Ten small lamps on a circuit board show a power module's load through its front panel, and their light has to reach the face without spilling into the next hole. Taking the back of the panel's face as zero, the face is 2.4 mm thick and has ten 2.6 mm holes in a row at 5 mm pitch; the board's surface lies 5 mm behind, with a flat lamp on the axis of each hole. Screw bosses, with the radius at their roots, begin 4.1 mm above the row's centre line, the room is indoors, and 10,000 panels are assembled by hand each year.

Ten loose light pipes would be ten parts to fit by hand, so I join them by a web and mould the row in one shot. Polycarbonate is clear and tough; a smoked tint hides the lamps that are off.

Each pipe is 2.3 mm in diameter at the web, which leaves 0.15 mm a side in its hole, enough for ten to enter together. In front they reach 2.4 mm, flush with the face. Behind the web they run on to 3.8 mm from the datum, which leaves 1.2 mm for the lamp and puts the pipe's end close over it, so that little light strays sideways.

The web is 50 x 4 mm and 1.4 mm thick. It clears the bosses by 2.1 mm, lies flat on the back of the panel and is glued there. The pipes taper by 1° from the web in both directions, so the mould parts at the web.

The part in OpenSCAD (millimetres):

```openscad
// Light bar. Ten light pipes on a web; z = 0 is the back of the panel's face.

$fn = 96;

PANEL_FACE = 2.4;
DRAFT = 1;
LAMPS = 10;
LAMP_PITCH = 5;
LAMP_D = 2.6;
LENS_WEB = 1.4;
PIPE_REACH = 3.8;
PIPE_PLAY = 0.3;

module row(count, pitch, y = 0) {
    for (k = [0 : count - 1])
        translate([(k - (count - 1) / 2) * pitch, y, 0])
            children();
}

// One pipe, straight through the web and drafted towards both ends
module pipe() {
    r = (LAMP_D - PIPE_PLAY) / 2;
    r_front = r - PANEL_FACE * tan(DRAFT);
    r_back = r - (PIPE_REACH - LENS_WEB) * tan(DRAFT);

    rotate_extrude()
        polygon([
            [0, -PIPE_REACH],
            [r_back, -PIPE_REACH],
            [r, -LENS_WEB],
            [r, 0],
            [r_front, PANEL_FACE],
            [0, PANEL_FACE]
        ]);
}

module pipes() {
    union() {
        translate([-LAMPS * LAMP_PITCH / 2, -(LAMP_PITCH - 1) / 2, -LENS_WEB])
            cube([LAMPS * LAMP_PITCH, LAMP_PITCH - 1, LENS_WEB]);
        row(LAMPS, LAMP_PITCH)
            pipe();
    }
}

pipes();
```
